- Job: lead the air of an 80 mm fan into a rectangular duct that cools a robot's computer.
- Fan below: 80 x 80 mm, 25 mm thick, mouth 76 mm across, 4.5 mm holes at 71.5 mm spacing. Its top face and axis are the datum.
- Under the fan, a deck has M4 nuts below two diagonally opposite holes, the front left and the rear right.
- Duct above: aluminium tube, 40 x 60 mm outside, 1.5 mm wall. It stands upright with its foot 32 mm above the fan and its centre 8 mm ahead of the fan's axis, the 40 mm side fore and aft. The part must carry it.
- Air at up to 55 °C, damp and filtered.
- Two in each robot, 200 a year.

A round mouth has to become an offset rectangle within 32 mm. That shape is awkward to mould and easy to print, so at 200 a year it is sintered in PA12, with no tool.

A 2 mm foot plate covers the fan. Two long M4 screws pass through plate and fan into the deck, so they hold both. The funnel starts almost round, which leaves the corners free for the screw heads.

The passage narrows to 37 x 57 mm, the duct's own bore, so the air meets no step there. Above it, a socket 10 mm deep takes the tube with 0.25 mm play all round, for glue. The tube's end rests on the ledge at the socket's bottom.

The model, in build123d:

```python
"""Fan funnel."""

from build123d import *

CLEARANCE = {3: 3.4, 4: 4.5, 5: 5.5, 6: 6.6, 8: 9}  # ISO 273, medium


def both(points):
    """Each point and its mirror image across y = 0."""
    return [(p[0], side * p[1], *p[2:]) for p in points for side in (-1, 1)]


def corners(x, y):
    return both([(-x, y), (x, y)])


FAN_SIDE = 80
FAN_HOLES = corners(35.75, 35.75)
DUCT_SIZE = (40, 60)
DUCT_WALL = 1.5
DUCT_AHEAD = 8
FUNNEL_H = 32
DUCT_SOCKET = 10
DUCT_PLAY = 0.25
CAP_WALL = 2
FAN_SCREWS = FAN_HOLES[::3]


def disc(d, z0, z1, at=((0, 0),), mode=Mode.ADD, plane=Plane.XY):
    with BuildSketch(plane.offset(min(z0, z1))) as outline:
        with Locations(*at):
            Circle(d / 2)
    extrude(outline.sketch, amount=abs(z1 - z0), dir=plane.z_dir, mode=mode)


def bore(d, z0, z1, at=((0, 0),), plane=Plane.XY):
    disc(d, z0, z1, at, Mode.SUBTRACT, plane)


def slab(length, width, z0, z1, radius=0, at=((0, 0),), mode=Mode.ADD, plane=Plane.XY):
    with BuildSketch(plane.offset(min(z0, z1))) as outline:
        with Locations(*at):
            RectangleRounded(length, width, radius) if radius else Rectangle(length, width)
    extrude(outline.sketch, amount=abs(z1 - z0), dir=plane.z_dir, mode=mode)


def duct_section(out):
    return [side + 2 * out for side in DUCT_SIZE]


at = (-DUCT_AHEAD, 0)
with BuildPart() as funnel:
    slab(FAN_SIDE, FAN_SIDE, 0, CAP_WALL, 4)
    bore(FAN_SIDE - 6, 0, CAP_WALL)
    bore(CLEARANCE[4], 0, CAP_WALL, FAN_SCREWS)
    for across, out, mode in ((FAN_SIDE - 1, CAP_WALL, Mode.ADD), (FAN_SIDE - 5, -DUCT_WALL, Mode.SUBTRACT)):
        with BuildSketch(Plane.XY.offset(CAP_WALL)):
            RectangleRounded(across, across, across / 2 - 3)
        with BuildSketch(Plane.XY.offset(FUNNEL_H)):
            with Locations(at):
                RectangleRounded(*duct_section(out), CAP_WALL)
        loft(ruled=True, mode=mode)
    slab(*duct_section(CAP_WALL), FUNNEL_H, FUNNEL_H + DUCT_SOCKET, CAP_WALL, [at])
    slab(*duct_section(DUCT_PLAY), FUNNEL_H, FUNNEL_H + DUCT_SOCKET, 0, [at], Mode.SUBTRACT)

result = funnel.part
```
